- Main beam of a one-seat multirotor; a fan deck rests on each end. Two a year, interchangeable.
- Datum: the beam's middle, on its centre line. x along it, y toward the cockpit, z up.
- Crossing beams touch it at z = +25 or -25; vertical M10 at x = ±475.
- Cockpit posts touch it at y = +25; horizontal M10 at x = ±425, z = 0.
- An end member lies under each tip, its top at z = -25; M10 from below at x = ±1,175.
- Deck bolts: vertical M8 at x = ±775, ±882, ±989 and ±1,096. Each runs in a 12 mm sleeve that enters from above and needs a seat low in the beam.
- A switch panel on the y = +25 face of one beam: two 4.8 mm tapping screws at x = -296 and -104, z = 15.
- Each deck pulls up with 470 N or, in a hard landing, presses down with 1.6 kN, at x = ±905. Outdoors, dry.

The neighbours touch 25 mm from the centre line on three sides, so a 50 mm square tube fits without packing. I take 6061-T6 with a 2 mm wall, sawn to 2,400 mm, drilled in a jig and powder coated.

The stress peaks at the crossing in a hard landing: 1,600 N × 0.43 m = 688 N m. The 15 mm holes there leave 4,530 mm³, so the stress is 152 MPa, against about 240 MPa at yield. Those holes, and the ones at the posts, take bonded crush sleeves, because M10 bolts clamp right across the hollow tube.

At the deck bolts the top wall has 12.2 mm holes and the lower wall 8.4 mm. The sleeve passes the first and lands on the second. The tip holes pierce the lower wall alone, 25 mm from the open end, where a nut can be slid in. Both beams get the panel's 3.8 mm pilot holes, so either fits either place.

The part in CadQuery (millimetres):

```python
"""Front beam."""

import cadquery as cq

TUBE = 50
TUBE_WALL = 2
REACH = 1200  # middle to beam tip
BEAM_AT = 475  # middle to a beam's centre line
POST_AT = BEAM_AT - TUBE
TIP_AT = REACH - TUBE / 2
FRAME_HOLE = 10.5
M8_HOLE = 8.4
SLEEVE_HOLE = 15
PANEL_AT = 200
PANEL_SCREW_X = 96
PANEL_SCREW_Z = 40
PANEL_PILOT = 3.8
BLOCK_AT = [775 + k * 107 for k in range(4)]
BEAM_PILOT = 12.2


def upright(xs, d=SLEEVE_HOLE, walls="both"):
    """Holes drilled up through a lying tube: x, offset from the middle, axis, diameter, and the walls pierced (both, near or far)."""
    return [(x, 0, "Z", d, walls) for x in xs]


def level(xs, offset=0, d=SLEEVE_HOLE, walls="both"):
    return [(x, offset, "Y", d, walls) for x in xs]


def both(*xs):
    return [side * x for x in xs for side in (-1, 1)]


BEAM_HOLES = (upright(both(BEAM_AT)) + upright(both(TIP_AT), FRAME_HOLE, "near") + level(both(POST_AT))
              + upright(both(*BLOCK_AT), M8_HOLE, "near") + upright(both(*BLOCK_AT), BEAM_PILOT, "far"))
PANEL_PILOTS = level([x - PANEL_AT for x in both(PANEL_SCREW_X)], PANEL_SCREW_Z - TUBE / 2, PANEL_PILOT, "far")  # in both front beams, for either hand


def drill_face(side, x, offset, axis, walls):
    """Where a tube's hole starts, with z into the tube."""
    way = -1 if walls == "far" else 1
    if axis == "Z":
        return cq.Plane((x, offset, -way * side / 2), (1, 0, 0), (0, 0, way))
    return cq.Plane((x, -way * side / 2, offset), (1, 0, 0), (0, way, 0))


part = (
    cq.Workplane("YZ", origin=(-REACH, 0, 0))
    .rect(TUBE, TUBE)
    .rect(TUBE - 2 * TUBE_WALL, TUBE - 2 * TUBE_WALL)
    .extrude(2 * REACH)
)
for x, offset, axis, d, walls in BEAM_HOLES + PANEL_PILOTS:
    drill = (
        cq.Workplane(drill_face(TUBE, x, offset, axis, walls))
        .circle(d / 2)
        .extrude(TUBE if walls == "both" else TUBE / 2)
    )
    part = part.cut(drill)

result = part
```
